A control-surface servo lies flat inside a thin wing and must come out through a covered opening in the lower skin; this part holds servo and cover. The datum is the opening's centre. The opening is 56 mm fore and aft by 44 along the span. The cover has four 2.2 mm tapping screws in a 49 x 32 mm pattern. The servo's body is 30 x 29 x 10 mm, and its two lugs reach 40 mm fore and aft. Their holes lie 17.7 mm ahead of and behind the datum, 6.5 mm inboard, and take the same screws from below. The lugs' upper faces are 12 to 15 mm above the lower skin's inside and 15 to 18 mm below the upper skin's. The push rod pulls with up to 75 N. Sixty a year.

At 75 N a thin skin alone would flex and the control surface would lag, so the servo has to be tied to both skins. I use a ring with two pillars, sintered in PA12 because both ends follow the wing's curves.

The ring is 64 x 51 mm outside and is glued round the opening, which it also stiffens. Inside it is 43 x 43 mm, so the servo passes with its 40 mm lugs. That leaves a 6.5 mm ledge at the front and rear, where the cover's four screws bite into 1.8 mm holes.

A pillar, 8 mm wide along the span, rises from each ledge to the upper skin. The lugs seat against its underside and are screwed from below, so the servo comes out with a driver and no glue is broken. The pillars step back below the lugs to leave the way clear.

The part in FreeCAD (millimetres):

```python
"""Left servo frame, drawn in the aircraft's coordinates: x forward, y out along the left wing, z up.
The centre of the opening in the lower skin lies at x = -812, y = 877, z about -30.5."""

import math
import FreeCAD as App
import Part
from FreeCAD import Vector

PILOT = 1.8
JOINT_Y, TIP_Y = 160, 1240
ROOT = (-320, -21, -683, -24.5, 30, 22)
TIP = (-913, -14.5, -1097, -12.5, 18, 14)
FOIL = [(0, 0), (0, 0.5), (0.04, 1.59), (0.11, 0.96), (0.6, 0.75), (1, 0)]  # Bezier points: share of the chord, share of the height
EDGE = 0.85
BOND = 0.9
ROD_Y = 894
SERVO_AT = (-805, -17)
COVER_X, COVER_Y = (-784, -840), (855, 899)
COVER_SCREWS = [(x, y) for x in (-787.5, -836.5) for y in (861, 893)]
SERVO_LUGS = (-24.7, 10.7)


def foil_point(y, u, face, inset=0):
    """The left wing's upper (face 1) or lower (-1) surface; u runs from 0 at the nose to 1 at the trailing edge."""
    def outer(y, u):
        nose_x, nose_z, tail_x, tail_z, above, below = (a + (b - a) * (y - JOINT_Y) / (TIP_Y - JOINT_Y) for a, b in zip(ROOT, TIP))
        s, f = (sum(math.comb(5, k) * u ** k * (1 - u) ** (5 - k) * p[i] for k, p in enumerate(FOIL)) for i in (0, 1))
        return Vector(nose_x + s * (tail_x - nose_x), y, nose_z + s * (tail_z - nose_z) + face * (f * (above if face > 0 else below) + s * EDGE))
    p = outer(y, u)
    normal = (outer(y + 1, u) - p).cross(outer(y, u + 1e-5) - outer(y, u - 1e-5)).normalize() * face
    return p - Vector(normal.x, 0, normal.z) * (inset / (normal.x ** 2 + normal.z ** 2))


def foil_u(x, y):
    low, high = 0, 1
    for _ in range(22):
        u = (low + high) / 2
        low, high = (u, high) if foil_point(y, u, 1).x > x else (low, u)
    return u


def foil_seat(x, y, face, inset=0):
    """A point on the surface and the direction out of it."""
    u = foil_u(x, y)
    p = foil_point(y, u, face, inset)
    normal = (foil_point(y + 1, u, face, inset) - p).cross(foil_point(y, u + 0.001, face, inset) - p) * face
    return p, normal.normalize()


def spline(points):
    curve = Part.BSplineCurve()
    curve.interpolate(Points=points, Parameters=[float(i) for i in range(len(points))])
    return curve.toShape()


def closed(points):
    return Part.Wire([spline(points), Part.LineSegment(points[-1], points[0]).toShape()])


def foil_wire(y, inset=0, end=1):
    return closed([foil_point(y, end * abs(k) / 20, 1 if k >= 0 else -1, inset) for k in range(-20, 21)])


def wing(y0, y1, inset=0, end=1):
    """The left wing's body between two stations, or what lies inset under its surface, as far aft as end."""
    return Part.makeLoft([foil_wire(y, inset, end) for y in (y0, y1)], True, True)


def block(xs, ys, zs):
    return Part.makeBox(*(max(v) - min(v) for v in (xs, ys, zs)), Vector(min(xs), min(ys), min(zs)))


def rounded_block(xs, ys, zs, r):
    """A block with its upright edges rounded."""
    b = block(xs, ys, zs)
    return b.makeFillet(r, [e for e in b.Edges if e.BoundBox.ZLength > 1])


def peg(seat, d, z0, z1):
    point, direction = seat
    return Part.makeCylinder(d / 2, z1 - z0, point + direction * z0, direction)


SERVO = Vector(SERVO_AT[0], ROD_Y - 9, SERVO_AT[1])
SERVO_SEATS = [(Vector(SERVO.x + x, SERVO.y - 14.5, SERVO.z - 1), Vector(0, 0, -1)) for x in SERVO_LUGS]
COVER_SEATS = [foil_seat(x, y, -1, -0.6) for x, y in COVER_SCREWS]


def make_left_servo_frame():
    top = SERVO_AT[1] - 5
    outside = rounded_block((COVER_X[0] + 4, COVER_X[1] - 4), (COVER_Y[0] - 3, COVER_Y[1] + 4), (top - 20, top), 5)
    opening = rounded_block((COVER_X[0] - 6.5, COVER_X[1] + 6.5), (COVER_Y[0] + 0.5, COVER_Y[1] - 0.5), (top - 21, top + 1), 1)
    frame = outside.cut(opening)
    pillars = []
    for (point, _), way in zip(SERVO_SEATS, (-1, 1)):  # two pillars between the skins carry the servo, which goes in and comes out through the cover's opening
        x, y, z = point
        pillars += [block((x - 2.1 * way, x + 6.5 * way), (y - 4, y + 4), (z + 2, 10)), block((x + 3.8 * way, x + 6.5 * way), (y - 4, y + 4), (z - 8, z + 2))]
    frame = frame.fuse(pillars).removeSplitter()
    frame = frame.common(wing(COVER_Y[0] - 20, COVER_Y[1] + 20, BOND, 0.98))
    frame = frame.cut([peg(seat, PILOT, -12, 0) for seat in COVER_SEATS] + [peg(seat, PILOT, -8, 0) for seat in SERVO_SEATS])
    return frame.removeSplitter()


result = make_left_servo_frame()
Part.show(result)
```
